A robot vacuum's dust container needs a lid that stays shut when the full box is lifted or turned over, and opens with a thumb.

Take the container's rim as zero height. The rim is 116.5 x 124 mm with 12 mm corners and a 1.3 mm wall that leans inward by 3 degrees. In each 116.5 mm side, centred 48.5 mm from the front edge, a finger bay cuts in: 24 mm long, 20 mm deep, with 6 mm corners inside and 4 mm rounds at its mouth. On the bay's inner wall is a lug, 8 mm wide, standing out 0.9 mm, with its lower edge 8 mm below the rim. The robot has a shelf 10 mm below the rim, so nothing may hang lower. Ribs in the robot's cover press down on the lid 1.3 mm above the rim.

People grip the box in the two bays, and fingers need about 16 mm of depth there. The load is 50 g of dust. Moulds of this size can't have side slides. 200,000 a year.

The cover's ribs set the thickness: a flat ABS plate of 1.3 mm with the container's waisted outline. A lip about 1.2 mm thick goes 2.8 mm down inside the rim with 0.1 mm to spare. It centres the lid and keeps dust from the joint.

I put the latches in the finger bays, so gripping the box presses them shut. Each is 8 mm wide, about 1 mm thick and hangs 9.6 mm down, just clear of the shelf. Its barb rides 0.5 mm over the lug. Over 8 mm of free length that bends the latch by 1.5 x 1.05 x 0.5/8² = 1.2 %, which ABS takes repeatedly.

Above each latch a tab, 14 mm wide, stands out 3.2 mm for the thumb and leaves 16.8 mm for the finger. The catch slopes, so lifting the tab pushes the latch off its lug. A slot through the tab lets a blade of the mould form the barb, without slides.

The slot leaves the tab and its latch on two webs, each 2.65 mm wide, 1.3 mm thick and 1.1 mm long. The catch rises 0.9 mm over 0.6 mm, or 56 degrees, from 0.7 mm below the lug's edge to 0.2 mm above it. A tab of 11 mm would be too weak, with webs of 1.15 mm, and a catch that rises 0.4 mm, or 34 degrees, would be too flat: ABS on ABS, with a friction of 0.6 or more, sticks up to 31 degrees or more. The thumb would have to twist the webs instead. To free the 0.39 mm that the barb hooks under the lug, 9 mm below them, could strain them by up to 0.39/9 x 0.65/1.1 = 2.6 %, too much for every emptying. It takes both the wide tab and the steep catch: wider webs that turn as far are strained as much. On the steep catch the latch itself bends by about 0.24 mm of the 0.39 mm, which leaves the webs 0.15/9 x 0.65/1.1 = 1 %.

The steep catch still holds the lid when the box is turned over. To bend a latch by 0.24 mm takes about 2200 x 8 x 1³ x 0.24/(4 x 8³) = 2 N, so even without friction the two catches carry 2 x 2 x 0.6/0.9 = 2.7 N. The dust and the lid weigh 0.7 N.

The model, in build123d:

```python
"""Dust box lid, drawn in its place in the robot: z counts from the floor, so the container's rim is at z = 45.7. The front is +x, and the finger bays are centred on x = 0."""

from build123d import *

DRAFT, RIB_DRAFT = 1, 0.8
RIB = 1.2
DECK_Z = 47
BOX_REAR = -68
BOX_FRONT = 48.5
BOX_W = 124
BOX_ROUND = 12
BOX_WALL = 1.3
BOX_DRAFT = 3
BOX_STEP_Z = 35.7
BOX_TOP_Z = 45.7
GRIP_X, GRIP_L, GRIP_DEPTH, GRIP_ROUND, TAB_L, TAB_OUT = 0, 24, 20, 6, 14, 3.2  # two finger bays abreast of its centre of mass
LATCH_W, LATCH_T, LATCH_BARB, LUG_T, LUG_Z, LATCH_Z = 8, 0.95, 0.6, 0.9, 37.7, 36.1
CUT, KEEP = Mode.SUBTRACT, Mode.INTERSECT


def both_sides(x, y):
    return [(x, y), (x, -y)]


def tapered(outline, z0, z1, angle=DRAFT):
    """The outline at z0, extruded to z1 and narrowing by its draft."""
    with BuildPart() as prism:
        extrude(Plane.XY.offset(z0) * outline, amount=abs(z1 - z0), dir=(0, 0, z1 - z0))
        if angle:
            draft([f for f in prism.faces() if abs(f.normal_at().Z) < 0.5], Plane((0, 0, z0), z_dir=(0, 0, z1 - z0)), angle)
    return prism.part


def oblong(length, width, radius=0, at=(0, 0)):
    with BuildSketch() as outline, Locations(at):
        RectangleRounded(length, width, radius) if radius else Rectangle(length, width)
    return outline.sketch


def section(*corners):
    """An upright section through corners (r, z), or (r, z, radius) where the corner is rounded."""
    with BuildSketch(Plane.XZ) as outline:
        with BuildLine():
            Polyline([corner[:2] for corner in corners], close=True)
        make_face()
        for r, z, radius in (corner for corner in corners if len(corner) == 3):
            fillet(outline.vertices().sort_by_distance((r, z, 0))[0], radius)
    return outline.sketch


def well_outline(grow=0):
    return oblong(BOX_FRONT - BOX_REAR + 2 * grow, BOX_W + 2 * grow, BOX_ROUND + grow, ((BOX_FRONT + BOX_REAR) / 2, 0))


def box_outline(grow=0):
    """The dust box from above: waisted by a bay on each side, which leaves a finger 17 x 24 beside the lid's tab."""
    with BuildSketch() as outline:
        add(well_outline(grow))
        with Locations(both_sides(GRIP_X, BOX_W / 2)):
            RectangleRounded(GRIP_L - 2 * grow, 2 * (GRIP_DEPTH - grow), GRIP_ROUND - grow, mode=CUT)
        fillet([v for v in outline.vertices() if abs(v.Y) > BOX_W / 2 - GRIP_ROUND and abs(v.X - GRIP_X) < GRIP_L], 4 + grow)
    return outline.sketch


def latch_places():
    """The foot of each finger bay; x points out of the box."""
    return [Pos(GRIP_X, side * (BOX_W / 2 - GRIP_DEPTH)) * Rot(0, 0, side * 90) for side in (1, -1)]


def latch_window():
    """The opening over a latch of the lid, through which the mould forms its catch; that slopes by 56 degrees, so a thumb under the tab lifts the lid. The box's wall is at x = 0."""
    face = LUG_T + 0.1
    with BuildPart() as window:
        extrude(section((face - 0.85, LUG_Z - 0.7), (face - LATCH_BARB, LUG_Z - 0.7), (face, LUG_Z + 0.2), (face + 0.12, DECK_Z), (face - 0.97, DECK_Z)), amount=LATCH_W, both=True)
        add(tapered(oblong(LATCH_W, LATCH_W + 0.4), LATCH_Z, DECK_Z, -RIB_DRAFT), mode=KEEP)
    return window.part


lip_z, face = BOX_TOP_Z - 2.8, LUG_T + 0.1
with BuildPart() as lid:
    add(tapered(box_outline(), BOX_TOP_Z, DECK_Z))
    add(tapered(box_outline(-0.1 - BOX_WALL), BOX_TOP_Z, lip_z, BOX_DRAFT))
    add(tapered(box_outline(-BOX_WALL - RIB - 0.1), lip_z, BOX_TOP_Z), mode=CUT)
    # A tab and a latch in each finger bay: gripping the box presses the latches shut
    with BuildPart(mode=Mode.PRIVATE) as latch:
        extrude(section((face - LATCH_BARB, BOX_TOP_Z), (face - LATCH_BARB, LUG_Z - 0.8), (face + 0.2, LATCH_Z), (face + LATCH_T, LATCH_Z), (face + LATCH_T + 0.2, BOX_TOP_Z)),
                amount=LATCH_W, both=True)
        add(tapered(oblong(LATCH_W, LATCH_W + 0.2), BOX_TOP_Z, BOX_STEP_Z, RIB_DRAFT), mode=KEEP)
    with Locations(latch_places()):
        add(tapered(oblong(2 * TAB_OUT, TAB_L, 1.5), BOX_TOP_Z, DECK_Z))
        add(latch.part)
        add(latch_window(), mode=CUT)

result = lid.part
```
